A servo reads its output angle with a potentiometer below the hollow output shaft. This link turns the one with the other. Any play in it is an error in the angle.
- Shaft end: a socket 3.2 x 2.6 mm, 2.5 mm deep. Its mouth is the datum. A 2.6 mm round hole runs on behind it.
- Below the mouth: a round room, 4.4 mm across and 5.1 mm long, open at the bottom.
- Sensor: a blade 1.2 mm thick and 3 mm wide, from 3.0 to 5.4 mm below the mouth, its thickness along the socket's 3.2 mm side.
- The shaft floats 0.1 mm endways; the sensor may feel about 1 N of thrust.
- It is fitted blind, from above, and either way round must work.
- ±60°, reversing constantly, -20 to +60 °C. 2,000 a year.

No play and little thrust call for a spring that grips the blade and lets it slide. I make the link a fork in acetal, which is springy and slides well on metal. It has one flat profile, 2.64 mm thick, so it is moulded lying down with the whole shape in one mould half.

The head is 3.29 mm wide for the 3.2 mm socket, tight on the two faces that turn it, and needs no other fastening.

Two prongs, about 0.8 mm thick above their pads, reach 5 mm down. Their pads stand 1.0 mm apart for the 1.2 mm blade. Pressing in the head opens each prong by about 0.03 mm, and the remaining 0.07 mm gives an estimated 1.5 N a side. With friction near 0.3 the blade slides at about 1 N. The mouth widens to 1.8 mm, so the fork finds the blade unseen. The profile is symmetrical and fits either way.

The part in OpenSCAD (millimetres):

```openscad
// Sensor coupling. A fork: its head is pressed into the output shaft, and its prongs slide on the sensor's blade, which so takes only about 1 N of thrust. z runs up from the prongs' tips; the socket's mouth lies at z = 5.

$fn = 96;
eps = 0.01;

EDGE = 0.3;  // broken edges and lead-ins
PRESS = 0.02;
KEY_PRESS = 0.045;  // interference a side on the two faces of the coupling's head that turn it without play
// socket for the sensor coupling; both ways in are right
KEY_L = 3.2;
KEY_W = 2.6;
KEY_H = 2.5;
FORK_L = 5;
FORK_W = 2.9;
FORK_GAP = 1.5;
// with the head pressed in, each prong presses the sensor's blade with 1.5 N: no play; it goes on with 3 N and slides with 1 N
FORK_LEAD = 0.4;
FORK_PAD = 0.6;
FORK_GRIP = 0.1;
POT_BLADE = 1.2;

head = KEY_L / 2 + KEY_PRESS;
pad = POT_BLADE / 2 - FORK_GRIP;
gap = FORK_GAP / 2;
top = FORK_L + KEY_H;

// polygon from the points of its right half, closed by their mirror image
module symmetric(right) {
    polygon(concat(right, [for (i = [len(right) - 1 : -1 : 0]) [-right[i].x, right[i].y]]));
}

module outline() {
    symmetric([
        [FORK_W / 2, 0],
        [head, FORK_L],
        [head, top - EDGE],
        [head - EDGE, top]
    ]);
}

module slot() {
    symmetric([
        [pad + FORK_LEAD, -eps],
        [pad + FORK_LEAD, 0],
        [pad, 2 * FORK_LEAD],
        [pad, 2 * FORK_LEAD + FORK_PAD],
        [gap, 3 * FORK_LEAD + FORK_PAD],
        [gap, FORK_L - gap]
    ]);
    translate([0, FORK_L - gap]) circle(gap);
}

module coupling() {
    rotate([90, 0, 0])
        linear_extrude(KEY_W + 2 * PRESS, center = true)
            difference() {
                outline();
                slot();
            }
}

coupling();
```
